On the left flank of a pool robot this part carries the ends of two brush rollers and the rollers that guide a track. Positions are (y rear, z up) from floor level midway between the axles; depth counts outward from the chassis face, in mm. Bushes 23 across and 14 long, each with three lugs, press in at (±135, 42). Chassis bosses, 8 across at the root and 14 long, stand at (−68, 66), (66, 68), (−28, 44) and (52, 38), with screws from outside. Guide rollers, bore 10.4 and 18 wide, turn at (45, 106), (−2, 21.7) and (−55, 21.7), centred at depth 24.3. The track starts at depth 12. An outer cover at depth 36.5 is held by one screw at (0, 59), where its own post reaches in to depth 32.5; its pegs, 5.9 across, enter the guide rollers' stubs and steady them. Water is also sucked in from the side, through a notch in the cover's lower edge that spans y = 44 to 104 at floor level and 58 to 90 at its top, 21 up. When the robot is set down full of water, a bush or a guide roller may take 85 N. It works flooded, in sun and chlorine; 20,000 a year.

Both axles must stay parallel to the chassis, so one part holds both bushes and locates on the chassis bosses. It is an ASA moulding: a shallow tray 11 mm deep, which leaves 1 mm to the track, with a 3 mm floor, 2.5 mm rim and 1.5 mm ribs.

Four cups fit over the bosses. The rear upper one fits all round with 0.1 mm of play. The front upper one fits only in height, and the lower two are wider, so errors in spacing can't jam it.

The bush housings are 29 mm across, with slots for the lugs. The guide stubs are 10 mm across and cored to about 6. With 85 N acting 9.3 mm from the shoulder, bending is 790/86 = 9 MPa, which ASA bears even without help from the cover. A central post takes the cover's screw, and a notch opens the lower edge.

The part in build123d (millimetres):

```python
"""Left side support.

y runs up from floor level and z outward from the chassis face. The right support is drawn first, with x to the rear; the mirroring at the end makes it the left one, with x to the front.
"""

from math import acos, atan2, cos, degrees, hypot, pi, radians, sin, tan
from build123d import *

WALL = 2.5
DRAFT = 1
RIB = 1.5
BOSS_D = 7.6
PILOT_D = 3.1
CLEAR_D = 4.3
AXLE_Y, AXLE_Z = 135, 42
SIDE_X = 158  # face of the chassis that a side support lies on
SUPPORT_R, SUPPORT_DEPTH, SUPPORT_DRAFT, PLATE = 40, 11, 3, 3  # PLATE: floor of a support, and a side cover
TRACK_TIP = 36.3
GUIDE_R, GUIDE_W, GUIDE_FROM, STUB_D = 16, 18, 15, 10  # guide rollers
TOP_GUIDE = (45, 106)
LOW_GUIDE_Z = AXLE_Z - TRACK_TIP + GUIDE_R
GUIDES = [TOP_GUIDE, (-2, LOW_GUIDE_Z), (-55, LOW_GUIDE_Z)]
SIDE_SCREWS = [(-68, 66), (66, 68), (-28, 44), (52, 38)]
SIDE_BOSS_L, SIDE_DOWEL_PLAY = 14, 0.1  # the two upper bosses are dowels
COVER_X = 197.5
COVER_SCREW = (0, 59)
NOTCH = [(44, 0), (58, 21), (90, 21), (104, 0)]
BUSH_D = 23
BUSH_L = 14
BUSH_PRESS = 0.05
BRUSH_R = 47
ALONG_Z = (Align.CENTER, Align.CENTER, Align.MIN)


def slope(angle):
    return tan(radians(angle))


def peg(d, z0, z1, draft=DRAFT, mode=Mode.ADD):
    """A round boss or hole at the current locations: d across at z0, narrowing toward z1."""
    radii = (d / 2, d / 2 - abs(z1 - z0) * slope(draft))[:: 1 if z1 > z0 else -1]
    with Locations((0, 0, min(z0, z1))):
        if draft:
            Cone(*radii, abs(z1 - z0), align=ALONG_Z, mode=mode)
        else:
            Cylinder(d / 2, abs(z1 - z0), align=ALONG_Z, mode=mode)


def hole(d, z0, z1, draft=0):
    peg(d, z0, z1, draft, Mode.SUBTRACT)


def pilot(d, mouth, floor):
    """A cored hole for a thread-forming screw: d across at its middle."""
    hole(d + abs(floor - mouth) * slope(0.5), mouth, floor, 0.5)


def outline(points, radii=0):
    """A face in the XY plane through the points, with its corners rounded."""
    face = Face(Wire.make_polygon([(*p, 0) for p in points]))
    for point, r in zip(points, radii if isinstance(radii, (list, tuple)) else [radii] * len(points)):
        if r:
            face = face.fillet_2d(r, [min(face.vertices(), key=lambda v: hypot(v.X - point[0], v.Y - point[1]))])
    return face if face.normal_at().Z > 0 else -face


def oblong(x0, x1, y0, y1, r=0, r_rear=None):
    r_rear = r if r_rear is None else r_rear
    return outline([(x0, y0), (x1, y0), (x1, y1), (x0, y1)], [r, r, r_rear, r_rear])


def disc(r, x=0, y=0):
    return Face(Wire.make_circle(r)).moved(Pos(x, y))


def grown(face, by):
    result = Face(face.outer_wire().offset_2d(by, kind=Kind.INTERSECTION))
    return result if result.normal_at().Z > 0 else -result


def drawn(face, z0, z1, draft=0):
    """The face at z0, drawn to z1; a positive draft narrows it on the way, a negative one widens it."""
    length = abs(z1 - z0)
    if draft < 0:
        return drawn(grown(face, length * slope(-draft)), z1, z0, -draft)
    solid = Solid.extrude_taper(face, (0, 0, length), draft) if draft else Solid.extrude(face, (0, 0, length))
    return (solid if z1 > z0 else solid.mirror(Plane.XY)).moved(Pos(Z=z0))


def brick(x0, x1, y0, y1, z0, z1, draft=0, r=0):
    return drawn(oblong(min(x0, x1), max(x0, x1), min(y0, y1), max(y0, y1), r), z0, z1, draft)


def ring_of(solid, count, start=0):
    return [solid.rotate(Axis.Z, start + 360 * k / count) for k in range(count)]


def cut(solids):
    add(solids, mode=Mode.SUBTRACT)


def loop_wire(r):
    """The path round both wheels and the top guide roller, at the radius r from the axles."""
    circles = [((-AXLE_Y, AXLE_Z), r), ((AXLE_Y, AXLE_Z), r), (TOP_GUIDE, r - TRACK_TIP + GUIDE_R)]
    pairs = list(zip(circles, circles[1:] + circles[:1]))
    normals = [atan2(b[1] - a[1], b[0] - a[0]) - acos((ra - rb) / hypot(b[0] - a[0], b[1] - a[1])) for (a, ra), (b, rb) in pairs]
    def at(circle, angle):
        return (circle[0][0] + circle[1] * cos(angle), circle[0][1] + circle[1] * sin(angle), 0)
    edges = []
    for k, (a, b) in enumerate(pairs):
        turn = (normals[(k + 1) % 3] - normals[k]) % (2 * pi)
        edges += [Edge.make_line(at(a, normals[k]), at(b, normals[k])), Edge.make_three_point_arc(*(at(b, normals[k] + turn * t) for t in (0, 0.5, 1)))]
    return edges


def loop_face(r):
    return Face(Wire(loop_wire(r)))


AXLES = [(-AXLE_Y, AXLE_Z), (AXLE_Y, AXLE_Z)]
COVER_FACE = COVER_X - SIDE_X
POST_TOP = COVER_FACE - 7


def bush_lugs(play=0):
    return ring_of(brick(BUSH_D / 2 - 1, BUSH_D / 2 + 1.2 + play, -1.5 - play, 1.5 + play, -0.5, 2.4 + play), 3, 90)


def make_side_support():
    with BuildPart() as support:
        add(drawn(loop_face(SUPPORT_R), SUPPORT_DEPTH, 0, SUPPORT_DRAFT))
        fillet(support.edges().group_by(Axis.Z)[0], 3.5)
        with BuildPart(mode=Mode.SUBTRACT) as room:
            add(drawn(loop_face(SUPPORT_R - WALL), SUPPORT_DEPTH + 1, PLATE, SUPPORT_DRAFT))
            fillet(room.edges().group_by(Axis.Z)[0], 1.2)
        # Ribs, bush housings, guide stubs, screw cups and the cover's post
        ribs = [((s * (AXLE_Y - 12.5), AXLE_Z + t * 4), (s * 14, AXLE_Z + t * 13)) for s in (-1, 1) for t in (-1, 1)] + [((22, 3), (22, 117))]
        for a, b in ribs:
            add(brick(0, hypot(b[0] - a[0], b[1] - a[1]), -RIB / 2, RIB / 2, 1, 8, DRAFT).moved(Pos(*a) * Rot(Z=degrees(atan2(b[1] - a[1], b[0] - a[0])))))
        with Locations(AXLES):
            peg(BUSH_D + 6, 1, BUSH_L)
            hole(BUSH_D - BUSH_PRESS, 0, BUSH_L + 1, 0.5)
            hole(BUSH_D + 1, 0, 1, 45)
            cut(bush_lugs(0.15))
        with Locations(GUIDES):
            peg(STUB_D + 3, GUIDE_FROM, 1, -DRAFT)
            peg(STUB_D, GUIDE_FROM, GUIDE_FROM + GUIDE_W + 1, 0.5)
            hole(STUB_D - 3.8, GUIDE_FROM + GUIDE_W + 2, GUIDE_FROM - 1, 0.5)
            hole(STUB_D - 1.4, GUIDE_FROM - 3, -1, -DRAFT)
        with Locations(SIDE_SCREWS):
            peg(BOSS_D + 4.6, SIDE_BOSS_L + WALL, 1, -DRAFT)
            hole(CLEAR_D, 10, 20)
        # The rear upper cup fits its boss all round, the front one only in height, and the lower two are wide
        seat = BOSS_D + 0.4 - 2 * (SIDE_BOSS_L + 0.6) * slope(DRAFT) + SIDE_DOWEL_PLAY
        cups = [oblong(-seat / 2 - 0.2, seat / 2 + 0.2, -seat / 2, seat / 2, seat / 2 - 0.1), disc(seat / 2), disc(seat / 2 + 0.2), disc(seat / 2 + 0.2)]
        cut([drawn(cup, SIDE_BOSS_L + 0.1, -1, -DRAFT).moved(Pos(*place)) for cup, place in zip(cups, SIDE_SCREWS)])
        with Locations(COVER_SCREW):
            peg(BOSS_D, POST_TOP, 1, -2.5)
            pilot(PILOT_D, POST_TOP + 1, POST_TOP - 14.5)
            hole(4.6, POST_TOP - 16.5, -1, -2.5)
        cut(drawn(outline(NOTCH).moved(Pos(Y=-3)), PLATE + 0.01, SUPPORT_DEPTH + 1, -DRAFT))
        cut(drawn(outline(NOTCH).moved(Pos(Y=-3)), -1, PLATE + 0.01))
    return support.part


HOME = Pos(Z=BRUSH_R - AXLE_Z)


def at(x=0, y=0, z=0):
    return HOME * Pos(x, y, z)


with BuildPart() as support:
    add(make_side_support().mirror(Plane.YZ))

result = support.part
```
